An aileron servo sits in a foam wing, and foam won't hold screws. Design the mount that holds the servo in the wing and lets a crew change it from below with one screwdriver.

The servo's case is 23 x 12 x 27 mm and lies on its side, 12 mm deep as seen from below. Measure from its output end. A tab 4.5 mm long and 2 mm thick stands out at each narrow side, its far face 7 mm down. The lead plugs into one narrow side, 22 mm down. A strap crosses the case 13 mm down, held by two 2.2 x 9.5 mm tapping screws 30 mm apart, centred on the case. The strap is 1.5 mm thick.

The wing's pocket is 39 mm along the servo's shaft and 37.2 mm across. At its full 0.35 N m, the servo tries to twist about its shaft and lifts one end against the strap with about 15 N, its torque over the case's 23 mm. We build 250 aircraft a year.

Fifteen newtons, nearly all of it on one screw, is little for plastic and too much for foam, so a bonded frame spreads it. Sintered PA12 gives the slots and screw holes without a tool, and the frame is built flat.

It is a U, 37 mm across, 27 mm along the shaft and 11.7 mm deep. Its lower face lies 0.3 mm above the case's, because sintering varies by about 0.2 mm, and a frame that comes out deeper than the case takes the strap's pressure and leaves the servo loose. Even 0.2 mm too deep, this one stays 0.1 mm shallower than the case, so that the strap always presses on the case. The opening has 0.15 mm of play on each side of the case, and the servo drops in sideways from below.

The posts beside the case are 6.85 mm wide. Each has a slot 2.3 mm wide for a 2 mm tab. The slots stop the servo from sliding along its shaft, so the tabs need no screws of their own, and 2.35 mm of wall remains outside each tab.

The strap's screws enter 1.7 mm pilots through the posts and grip 7.7 mm. A notch in one post, 8 mm long, lets the lead's plug in and leaves a 2 mm wall behind it.

CAD program (FreeCAD, mm):

```python
"""Servo frame port."""

import FreeCAD as App
import Part
from FreeCAD import Vector

FIT = 0.3
SERVO = (23, 12, 27)
SERVO_AXIS = 6
SERVO_TAB, SERVO_TAB_Z, SERVO_SOCKET = 4.5, -7, 5  # its lead plugs in so far above the case's bottom
SERVO_POST, SERVO_STRAP = 7, (-13, 8, 1.5)  # the aileron servo's frame; its strap: place from the case's top, width, thickness
STRAP_GAP = 0.3  # between frame and strap, so that the strap always presses on the case
ALL = (-2000, 2000)


def about(middle, size):
    return middle - size / 2, middle + size / 2


def brick(x, y, z):
    """A block between two values on each axis."""
    return Part.makeBox(x[1] - x[0], y[1] - y[0], z[1] - z[0], Vector(x[0], y[0], z[0]))


def rod(start, end, d):
    """A round boss or hole from one point to another."""
    way = Vector(*end) - Vector(*start)
    return Part.makeCylinder(d / 2, way.Length, Vector(*start), way)


SERVO_ENDS = (SERVO_AXIS - SERVO[0], SERVO_AXIS)
STRAP_SCREWS = (SERVO_ENDS[0] - SERVO_POST / 2, SERVO_ENDS[1] + SERVO_POST / 2)


def make_servo_frame_port():
    """Bonded into the wing round an aileron servo, whose tabs enter its slots. The origin is where the shaft leaves the case, 6 from the narrow side without the lead; z points out along the shaft, and -y is down in the wing."""
    (_, thick, height), (front, rear), gap = SERVO, SERVO_ENDS, FIT / 2
    frame = brick((front - SERVO_POST, rear + SERVO_POST), (STRAP_GAP - thick / 2, thick / 2), (-height - 2, -2))
    frame = frame.cut(brick((front - gap, rear + gap), ALL, (-height - gap, 0)))
    frame = frame.cut(brick((front - SERVO_TAB - gap, rear + SERVO_TAB + gap), ALL, (SERVO_TAB_Z - gap, SERVO_TAB_Z + 2 + gap)))
    frame = frame.cut(brick((front - SERVO_POST, front), (-thick, 4), about(SERVO_SOCKET - height, 8)))  # for the servo's plug
    for x in STRAP_SCREWS:
        frame = frame.cut(rod((x, -thick, SERVO_STRAP[0]), (x, thick, SERVO_STRAP[0]), 1.7))
    return frame.removeSplitter()


result = make_servo_frame_port()
Part.show(result)
```
